Needed: 30,000 rear brackets a year for a 60 mm servo motor. The part closes the frame, holds the fixed bearing and carries the encoder. Positions run rearward from the frame's end; angles are from +X.

- Frame: 54 H6 bore; four M3 tie screws at (±13, ±26.5) mm reach 8.5 mm in. Four M3 cover screws on the same axes reach 4.7 mm in from the rear.
- Stator: its insulators, connection board and pins, up to 50 mm across, reach 4.4 mm in.
- Bearing 28 × 8 mm, rear face at 17 mm. Its retainer needs the ring 0.2 mm proud and M3 threads at radius 18.3 mm, 0/120/240°.
- Encoder base: 23 H7 bore, face at 20.5 mm, M3 threads at radius 21.2 mm, 130/210/330°. Cover gasket face at 19.2 mm, round a 49.6 mm register.
- Cable cap: flat 30 mm from the axis on +Y, M3 threads at x = ±9, 5 mm; cable hole 9 mm at 9.5 mm.
- Earth screw M3, radius 21 mm, 45°.
- Loads: 85 N radial, 158 N rearward. About 105 °C.

So many bosses and faces on one piece call for a die casting. A380 is cast with about 0.5 mm of stock, then turned from both ends, drilled and tapped.

A 53.99 mm spigot, 2.5 mm long, centres the bracket in the frame. The bearing seat runs from 9.2 to 17 mm, so the 8 mm ring stands 0.2 mm proud for its retainer. Rearward thrust goes straight into the seat's floor. The 23 mm bore behind it is kept in line with the seat, because the encoder centres there.

The tie and cover screws share four M3 holes tapped right through. The two screws' ends stay 6 mm apart, and four holes do the work of eight. Bosses for the retainer and earth screws run out into the outer wall, which stiffens them. On the cable side a raised land is milled flat at 30 mm, a true face for the cap.

The model, in CadQuery:

```python
"""Rear bracket. Z runs rearward along the shaft's axis; the frame's end, from which the brief measures, is at z = 75."""

import math
import cadquery as cq

BODY_D = 60
BODY_R = BODY_D / 2
FRAME_TO = 75
REAR_TO = 94.2
TIE_X = 13
TIE_Y = 26.5
TIES = [(sx * TIE_X, sy * TIE_Y) for sy in (1, -1) for sx in (1, -1)]
RIB_R = BODY_R - TIE_Y
CHANNEL_W = 19
CHANNEL_R = 29.8
PITCH = {2.5: 0.45, 3: 0.5, 8: 1.25}
DRILL_POINT = 140
STOCK = 0.5  # on the cut faces of castings
SKIN_DRAFT, CORE_DRAFT, POCKET_DRAFT = 1, 2, 5
CAST_FILLET, LEAD_IN = 1, 0.5
FRAME_BORE = 54
SPIGOT_PLAY = 0.01
SPIGOT_H = 2.5
REAR_SPIGOT_D = FRAME_BORE - SPIGOT_PLAY
HOLLOW_D = 51
REAR_FLOOR = 92
REAR_BEARING = (12, 28, 8)
REAR_BEARING_AT = REAR_FLOOR - REAR_BEARING[2]
REAR_BOSS_D, REAR_BORE = 34, 23
RETAINER_R = 18.3
EAR_R = 3.7
RETAINER_ANGLES = (0, 120, 240)
BOSS_FACE = REAR_BEARING_AT + 0.2  # the outer ring stands proud, so that the screws spring the retainer onto it
EARTH_R = 21
EARTH_ANGLE = 45
PLATFORM_D, PLATFORM_TO, BASE_BOSS_FROM = 49.6, 95.5, 89.5
LEAD_HOLE = 9
LEAD_HOLE_AT = 84.5
LAND_FROM_Y, LAND_RISE, LAND_TO, LAND_DRAFT = 21, 0.7, 92.5, 1.5
BLIND_M3 = 8.2
TAP_RUN = 1
POST_R = 21.2
SLOT_ANGLES = (130, 210, 330)
CAP_SCREW_AT = 80
CAP_SCREW_X = 9
CAP_THREAD = 4


def polar(r, angle):
    return r * math.cos(math.radians(angle)), r * math.sin(math.radians(angle))


def lean(length, angle):
    """How far a face at that angle moves over a length."""
    return length * math.tan(math.radians(angle))


def level(z):
    return cq.Workplane("XY", origin=(0, 0, z))


def lobe(inset=0.0):
    """The flank's angle and the points of one lobe, whose flank is tangent to the barrel."""
    big, small = BODY_R - inset, RIB_R - inset
    flank = math.degrees(math.atan2(TIE_Y, TIE_X) - math.acos((big - small) / math.hypot(TIE_X, TIE_Y)))
    around = [polar(small, a) for a in (flank, (flank + 90) / 2, 90)]
    return flank, polar(big, flank), *[(TIE_X + x, TIE_Y + y) for x, y in around]


def keyhole(r, reach, start, end, draft, angle):
    """A slot that is round about a point at radius r and runs outward; it widens on its way by the draft."""
    width = 2 * EAR_R - 1
    return (
        level(start)
        .center(r + reach / 2, 0)
        .slot2D(reach + width, width)
        .extrude(end - start, taper=-draft)
        .rotate((0, 0, 0), (0, 0, 1), angle)
    )


def turned(profile):
    """A profile of (radius, z) revolved about Z."""
    return cq.Workplane("XZ").polyline(profile).close().revolve(360, (0, 0, 0), (0, 1, 0))


def tapped_holes(plane, points, d, depth):
    """Blind tapped holes from the plane down, with the drill's run and point."""
    core = (d - PITCH[d]) / 2
    hole = turned([(0, 0), (d / 2, 0), (d / 2, -depth), (core, -depth), (core, -depth - TAP_RUN), (0, -depth - TAP_RUN - lean(core, 90 - DRILL_POINT / 2))]).val()
    return cq.Workplane(plane).pushPoints(points).eachpoint(lambda loc: hole.moved(loc), True)


def facing_front(z):
    """A plane at z whose normal points to the shaft's tip; its Y is the piece's -Y."""
    return cq.Plane(origin=(0, 0, z), xDir=(1, 0, 0), normal=(0, 0, -1))


PAD = cq.Plane(origin=(0, BODY_R, CAP_SCREW_AT), xDir=(-1, 0, 0), normal=(0, 1, 0))  # its Y runs to the rear


def off_outside(path, way):
    """All that lies beyond an outside cut; way is +1 toward the rear."""
    z = path[0][1] + way
    return turned([*path, (path[-1][0], z), (path[0][0], z)])


def off_inside(path):
    """All that lies within a bored profile."""
    return turned([(0, path[0][1]), *path, (0, path[-1][1])])


def rear_casting():
    face, back, top, hollow = FRAME_TO - STOCK, REAR_TO + STOCK, PLATFORM_TO + STOCK, HOLLOW_D / 2
    nose, boss_from, boss = face - SPIGOT_H, BOSS_FACE - STOCK, REAR_BOSS_D / 2

    # The barrel with its two lobes
    _, (fx, fy), (hx, hy), (cx, cy), (tx, ty) = lobe()
    casting = (
        level(face)
        .moveTo(fx, -fy)
        .threePointArc((BODY_R, 0), (fx, fy))
        .lineTo(hx, hy)
        .threePointArc((cx, cy), (tx, ty))
        .lineTo(-tx, ty)
        .threePointArc((-cx, cy), (-hx, hy))
        .lineTo(-fx, fy)
        .threePointArc((-BODY_R, 0), (-fx, -fy))
        .lineTo(-hx, -hy)
        .threePointArc((-cx, -cy), (-tx, -ty))
        .lineTo(tx, -ty)
        .threePointArc((cx, -cy), (hx, -hy))
        .close()
        .extrude(back - face, taper=SKIN_DRAFT)
    )

    # The channel between the two ribs, opposite the outlets
    channel_h = back + 1 - face
    channel = (
        level(face)
        .center(0, -BODY_R)
        .rect(CHANNEL_W, 2 * RIB_R)
        .extrude(channel_h, taper=-SKIN_DRAFT)
        .cut(level(face).circle(CHANNEL_R).extrude(channel_h, taper=SKIN_DRAFT))
    )
    casting = casting.cut(channel)

    # The land for the outlets
    flank, _, (hx, hy), (cx, cy), (tx, ty) = lobe(-LAND_RISE)
    land_x = hx + lean(hy - LAND_FROM_Y, flank)
    land = (
        level(face)
        .moveTo(-land_x, LAND_FROM_Y)
        .lineTo(land_x, LAND_FROM_Y)
        .lineTo(hx, hy)
        .threePointArc((cx, cy), (tx, ty))
        .lineTo(-tx, ty)
        .threePointArc((-cx, cy), (-hx, hy))
        .close()
        .extrude(LAND_TO - face, taper=LAND_DRAFT)
    )
    casting = casting.union(land)

    # The spigot and the platform, with their stock
    casting = casting.union(level(nose).circle(REAR_SPIGOT_D / 2 + STOCK).extrude(FRAME_TO - nose))
    casting = casting.union(level(REAR_TO).circle(PLATFORM_D / 2 + STOCK).extrude(top - REAR_TO))

    core = turned([(0, nose), (hollow, nose), (hollow - lean(REAR_FLOOR - nose, CORE_DRAFT), REAR_FLOOR), (0, REAR_FLOOR)])
    casting = casting.cut(core.faces(">Z").edges("%CIRCLE").fillet(CAST_FILLET))

    # The bearing's boss with the ears for the retainer's and the earth's screws
    plan = level(boss_from - 1).circle(boss).extrude(1)
    for angle in (*RETAINER_ANGLES, EARTH_ANGLE):
        plan = plan.union(keyhole(RETAINER_R, hollow - RETAINER_R - 1, boss_from - 1, boss_from, 0, angle))
    outline = plan.faces(">Z").val()
    corners = [v for v in outline.Vertices() if abs(math.hypot(v.X, v.Y) - boss) < 1e-5]
    outline = outline.fillet2D(2 * CAST_FILLET, corners)
    bosses = level(boss_from).add(outline.outerWire()).toPending().extrude(REAR_FLOOR + 1 - boss_from, taper=-CORE_DRAFT)
    casting = casting.union(bosses)

    for angle in SLOT_ANGLES:
        casting = casting.union(keyhole(POST_R - 4, hollow - POST_R + 3, BASE_BOSS_FROM, REAR_FLOOR + 1, POCKET_DRAFT, angle))
    return casting


REAR_SPIGOT = [(HOLLOW_D / 2 - 1, FRAME_TO - SPIGOT_H), (REAR_SPIGOT_D / 2 - LEAD_IN, FRAME_TO - SPIGOT_H), (REAR_SPIGOT_D / 2, FRAME_TO - SPIGOT_H + LEAD_IN), (REAR_SPIGOT_D / 2, FRAME_TO), (BODY_R + 5, FRAME_TO)]
REAR_SEAT_R, BOSS_FACE_R = REAR_BEARING[1] / 2, 24.8
REAR_SEAT = [(BOSS_FACE_R, BOSS_FACE - 1), (BOSS_FACE_R, BOSS_FACE), (REAR_SEAT_R + LEAD_IN, BOSS_FACE), (REAR_SEAT_R, BOSS_FACE + LEAD_IN),
             (REAR_SEAT_R, REAR_FLOOR), (REAR_BORE / 2, REAR_FLOOR), (REAR_BORE / 2, PLATFORM_TO + 1)]
REAR_PLATFORM = [(REAR_BORE / 2 - 1, PLATFORM_TO), (PLATFORM_D / 2 - LEAD_IN, PLATFORM_TO), (PLATFORM_D / 2, PLATFORM_TO - LEAD_IN), (PLATFORM_D / 2, REAR_TO), (BODY_R + 4, REAR_TO)]
BOSS_HOLES = [*[polar(RETAINER_R, a) for a in RETAINER_ANGLES], polar(EARTH_R, EARTH_ANGLE)]
BASE_HOLES = [polar(POST_R, a) for a in SLOT_ANGLES]
WALL_DEPTH = 6  # through the wall under the outlet pad

bracket = (
    rear_casting()
    .cut(off_outside(REAR_SPIGOT, -1))
    .cut(off_outside(REAR_PLATFORM, 1))
    .cut(off_inside(REAR_SEAT))
    .cut(cq.Workplane(PAD).rect(BODY_D, BODY_D).extrude(2))
    .cut(tapped_holes(PAD, [(CAP_SCREW_X, 0), (-CAP_SCREW_X, 0)], 3, CAP_THREAD))
    .cut(cq.Workplane(PAD).center(0, LEAD_HOLE_AT - CAP_SCREW_AT).circle(LEAD_HOLE / 2).extrude(-WALL_DEPTH))
    .cut(level(FRAME_TO).pushPoints(TIES).circle(1.5).extrude(REAR_TO - FRAME_TO))
    .cut(level(BASE_BOSS_FROM).pushPoints(BASE_HOLES).circle(1.5).extrude(PLATFORM_TO - BASE_BOSS_FROM))
    .cut(tapped_holes(facing_front(BOSS_FACE), [(x, -y) for x, y in BOSS_HOLES], 3, BLIND_M3))
)

result = bracket
```
